A dummy welding torch hangs from a round plate on the robot's tool flange, and this part is the link between the two. Take the plate's underside as datum.

The plate holds the part by one M4 × 12 screw from above, with 5 mm of plate under its head. Two M5 screws are also driven from the underside; each sits in a 9.5 mm counterbore 13.6 mm from this part's axis, and a hex key must still reach them. The plate's edge is 9 mm from the axis on the outer side.

The torch's clamp starts 50 mm below the datum. A plain steel pin, 8 mm across and 50 mm long, stands 10 mm deep in the clamp and holds it to this part. After a knock, the operator must be able to turn the torch back or pull it off with one hex key from the side. The torch weighs under 0.2 kg and touches nothing in use. 150 a year.

The load is only the torch's own weight, so space and adjustment set the shape. It is a plain round post, turned and drilled from 6061 bar, 50 mm long to span from plate to clamp.

The diameter is 16 mm. That leaves 0.9 mm to the counterbores of the neighbouring M5 screws and keeps the post inside the plate's edge.

From below, an 8.1 mm bore runs 42 mm deep. The pin enters by 40 mm, so the clamp seats on the post's end before the pin bottoms. The remaining 8 mm at the top are tapped M4 for the plate's screw, which engages by 7 mm.

Two M4 holes go through the side wall, 13 and 24 mm below the plate. Their screws press on the pin. Loosening both lets the torch turn or slide off, and the 11 mm between them keeps the pin from rocking in its bore.

CAD program (CadQuery, mm):

```python
"""Tool post, upright as it hangs. z = 0 is the plate's upper face; the brief's datum, the plate's underside, is at z = -10."""

import cadquery as cq

LEAD_IN = 0.5
TOOL_PLATE = (56, 10)
POST = 16
POST_END_Z = -60
STEM = 8
POST_SCREWS, POST_BORE_END = (-23, -34), -18
SCREW = 4

PLATE_Z = -TOOL_PLATE[1]

post = (
    cq.Workplane("XY", origin=(0, 0, POST_END_Z))
    .circle(POST / 2)
    .extrude(PLATE_Z - POST_END_Z)
    .edges("%CIRCLE")
    .chamfer(LEAD_IN)
    .faces("<Z")
    .workplane()
    .hole(STEM + 0.1, POST_BORE_END - POST_END_Z)
    .faces(">Z")
    .workplane()
    .hole(SCREW)
)

# clamp screws, through one wall into the bore
clamp_holes = (
    cq.Workplane("YZ", origin=(-POST / 2, 0, 0))
    .pushPoints([(0, z) for z in POST_SCREWS])
    .circle(SCREW / 2)
    .extrude(POST / 2)
)

result = post.cut(clamp_holes)
```
